This piece encloses a robot's suction fan, holds its motor and sends the air to both flanks (±x). Datum: fan axis, mounting face z 0, motor side up, mm.

- Mounting: four 2.9 screws at (±29, ±38); a locating ring ⌀77.7 stands up to z 0.9; gasket ⌀78 to ⌀85.
- Impeller: ⌀70, back face z 8.5, with a rim up to z 9.5; 28,000 rpm, anticlockwise seen from the motor side.
- Motor: its flange seats at z 13, spigot ⌀12 x 2 pointing down, three M3 screws on R10.5 at 90°, 210° and 330°. Its driver board is ⌀40; above it the open rotor, ⌀34, turns between z 21.5 and 38.5. Its four leads leave the board's edge between −82° and −61°. The motor needs some of the exhaust air for cooling.
- Loose wires pass along both flanks just above the housing and must not reach the rotor.
- The outer shell leaves 42 mm of height at 23 mm radius.

Moulds here have no lifters. 60,000 a year.

Air, motor and wires all meet on this piece, so I mould it as one ABS bowl with 2 mm walls. The bore is 78 mm at the flange, which fits the locating ring and leaves about 4 mm round the impeller. The roof's underside is at z 11, 1.5 mm above the impeller's rim.

Four curved exhausts, 7.6 mm wide, open in the roof at ±25° from each flank's direction. Six slanted vanes along the rest of the wall guide the air; they clear the impeller by about 1 mm.

A wall at 22 mm mean radius rises to z 40.7, past the top of the rotor, and keeps wires off it on the −x flank. It is open toward +x, from −92° to 40°, so that exhaust air reaches the motor and its leads get out. A plain opening would fail the wires on the +x flank: only two hooks, 26 mm apart, hold them there, and a slack one could reach the rotor, about 11 mm away. So four posts stand in the opening, 4 mm wide and 2 mm thick at the foot and as high as the wall, the first from −55° on and the others evenly spaced up to the wall's end at 40°; the gaps of 4.9 mm after each post still pass air, and the 13 mm left open before the first, which face away from the flank, pass the leads.

Four hooks hold the wires down. Each overhangs an exhaust, so the mould's core reaches its underside through that opening and no lifter is needed. But the wires then run lengthwise over the slot, and if it were open from end to end, one with 3 mm of slack could sag onto the impeller, 4.5 mm below the roof's top. So two bars cross each exhaust, 1.5 mm wide and as thick as the roof, 5 mm to either side of the hook's middle. Over the 8.5 mm between them the same slack sags by √(5.75² − 4.25²) = 3.9 mm at most. The bars take an eighth of the exhaust's area and leave the core its way to the hook. The parting lies under the flange, which also takes the gate.

CAD program (FreeCAD, mm):

```python
"""Fan housing. Heights count from the glass under the robot: the mounting face, z 0 in the brief, is at z 30.8 here."""

import math
import FreeCAD as App
import Part
from FreeCAD import Vector

WALL = 2
CLEAR = 3.3
PLENUM_TOP = 26
FOAM_FITTED = 1.4
COVER_Z = PLENUM_TOP + FOAM_FITTED
HOUSING_Z = COVER_Z + WALL + FOAM_FITTED
HOUSING_R, FLANGE_R, HOUSING_TOP = 39, 42.5, 43.8
FAN_SCREWS = [(x, y) for x in (-29, 29) for y in (-38, 38)]
EAR_D = 8.4
FAN_PILOT = 12
FAN_BOLT_R = 10.5
EXHAUST_R = 34.4
EXHAUST_W = 7.6
EXHAUSTS = (-25, 25, 155, 205)
EXHAUST_BAR_W, EXHAUST_BAR_AT = 1.5, 8.3  # two bars cross each exhaust, so many degrees to either side of its hook
GUARD_R, GUARD_ARC, GUARD_TOP = 22, (40, 268), 71.5  # a wall between the rotor and the wires
GUARD_POST_W, GUARD_POSTS = 4, (-49.8, -26.7, -3.6, 19.5)  # posts in the wall's opening, and their angles
WIRE_HOOK_L, WIRE_HOOK_W, WIRE_HOOK_H = 5, 4, 9  # one over each exhaust

ORIGIN, UP = Vector(0, 0, 0), Vector(0, 0, 1)


def polar(shape, radius, angle, turn=0):
    """A copy turned about z, moved out by radius and swung round to the angle."""
    return shape.rotated(ORIGIN, UP, turn).translated(Vector(radius, 0, 0)).rotated(ORIGIN, UP, angle)


def oval(length, width, z, grow=0):
    """A level slot outline along x, centred on the z axis."""
    a, r = (length - width) / 2, width / 2 + grow
    return Part.Wire([
        Part.LineSegment(Vector(-a, -r, z), Vector(a, -r, z)).toShape(),
        Part.Arc(Vector(a, -r, z), Vector(a + r, 0, z), Vector(a, r, z)).toShape(),
        Part.LineSegment(Vector(a, r, z), Vector(-a, r, z)).toShape(),
        Part.Arc(Vector(-a, r, z), Vector(-a - r, 0, z), Vector(-a, -r, z)).toShape(),
    ])


def arc_slot(radius, start, end, width, z, grow=0):
    """A level slot outline bent round the z axis, with round ends centred at the start and end angles."""
    r = width / 2 + grow
    start, end = math.radians(start), math.radians(end)
    middle = (start + end) / 2

    def at(distance, angle, along=0):
        c, s = math.cos(angle), math.sin(angle)
        return Vector(distance * c - along * s, distance * s + along * c, z)

    outer, inner = radius + r, radius - r
    return Part.Wire([
        Part.Arc(at(outer, start), at(outer, middle), at(outer, end)).toShape(),
        Part.Arc(at(outer, end), at(radius, end, r), at(inner, end)).toShape(),
        Part.Arc(at(inner, end), at(inner, middle), at(inner, start)).toShape(),
        Part.Arc(at(inner, start), at(radius, start, -r), at(outer, start)).toShape(),
    ])


def drawn(outline, size, z, height, draft):
    """A level outline drawn up or down by height; it narrows by the draft on its way."""
    shrink = abs(height) * math.tan(math.radians(draft))
    return Part.makeLoft([outline(*size, z), outline(*size, z + height, -shrink)], True, True)


def wire_hooks(*section):
    """A hook of that section, measured from the inner edge of each exhaust."""
    edge = EXHAUST_R - EXHAUST_W / 2
    points = [Vector(edge + r, 0, HOUSING_TOP + z) for r, z in section]
    ring = Part.Face(Part.makePolygon(points + points[:1])).revolve(ORIGIN, UP, 30).rotated(ORIGIN, UP, -15)
    low, height = HOUSING_TOP - WALL, WIRE_HOOK_H + 3 * WALL
    wide = WIRE_HOOK_W / 2
    narrow = wide - height * math.tan(math.radians(0.6))
    sides = [(-wide, low), (wide, low), (narrow, low + height), (-narrow, low + height), (-wide, low)]
    wedge = Part.Face(Part.makePolygon([Vector(edge - 10, y, z) for y, z in sides])).extrude(Vector(20, 0, 0))
    hook = ring.common(wedge)
    return [hook.rotated(ORIGIN, UP, angle) for angle in EXHAUSTS]


roof, flange = HOUSING_TOP - WALL, HOUSING_Z + WALL

plate = Part.makeCylinder(FLANGE_R, WALL, Vector(0, 0, HOUSING_Z))
ears = []
for x, y in FAN_SCREWS:
    reach = math.hypot(x, y)
    ear = Part.Face(oval(0.2 * reach + EAR_D, EAR_D, HOUSING_Z)).extrude(Vector(0, 0, WALL))
    ears.append(polar(ear, 0.9 * reach, math.degrees(math.atan2(y, x))))
housing = plate.fuse(ears).removeSplitter()

shell = Part.makeCone(HOUSING_R + WALL, HOUSING_R + WALL - 0.3, HOUSING_TOP - flange, Vector(0, 0, flange))
shell = shell.makeFillet(2, [e for e in shell.Edges if e.CenterOfMass.z > HOUSING_TOP - 0.01])
housing = housing.fuse(shell).removeSplitter()
housing = housing.cut(Part.makeCone(HOUSING_R, HOUSING_R - 0.3, roof - HOUSING_Z, Vector(0, 0, HOUSING_Z)))

# exhaust, toward both flanks
bar = Part.makeBox(EXHAUST_W + 1, EXHAUST_BAR_W, WALL, Vector(-(EXHAUST_W + 1) / 2, -EXHAUST_BAR_W / 2, roof))
for angle in EXHAUSTS:
    window = Part.Face(arc_slot(EXHAUST_R, angle - 15, angle + 15, EXHAUST_W, roof)).extrude(Vector(0, 0, WALL))
    for side in (-EXHAUST_BAR_AT, EXHAUST_BAR_AT):  # bars keep slack wires off the impeller
        window = window.cut(polar(bar, EXHAUST_R, angle + side))
    housing = housing.cut(window)

vane = drawn(oval, (7, 1.4), roof + 0.5, flange - roof - 0.5, 0.6)
housing = housing.fuse([polar(vane, HOUSING_R - 0.8, angle, 55) for angle in (56, 90, 124, 236, 270, 304)])  # diffuser
housing = housing.removeSplitter()

# open toward +x, where the exhaust cools the motor
guard = drawn(arc_slot, (GUARD_R, GUARD_ARC[0], GUARD_ARC[1], WALL), HOUSING_TOP, GUARD_TOP - HOUSING_TOP, 0.6)
post = drawn(oval, (GUARD_POST_W, WALL), HOUSING_TOP, GUARD_TOP - HOUSING_TOP, 0.6)
posts = [polar(post, GUARD_R, angle, 90) for angle in GUARD_POSTS]  # they pass air, but no slack wire
reach, high = WIRE_HOOK_L, WIRE_HOOK_H
hooks = wire_hooks((-1.8, 0), (0, 0), (0.1, high), (reach - 1.3, high), (reach - 1.2, high - 4), (reach, high - 4), (reach - 0.1, high + 1.6), (-1.6, high + 1.6))
housing = housing.fuse([guard] + posts + hooks).removeSplitter()

# the fan's pilot, with a lead-in
pilot_r = (FAN_PILOT + 0.15) / 2
housing = housing.cut(Part.makeCylinder(pilot_r, WALL, Vector(0, 0, roof)))
housing = housing.cut(Part.makeCone(pilot_r, pilot_r + 0.4 * math.tan(math.radians(35)), 0.4, Vector(0, 0, HOUSING_TOP - 0.4)))

bolt = Part.makeCylinder(1.7, WALL, Vector(0, 0, roof))
holes = [polar(bolt, FAN_BOLT_R, angle) for angle in (90, 210, 330)]
holes += [Part.makeCylinder(CLEAR / 2, WALL, Vector(x, y, HOUSING_Z)) for x, y in FAN_SCREWS]
housing = housing.cut(holes)

result = housing.removeSplitter()
Part.show(result)
```
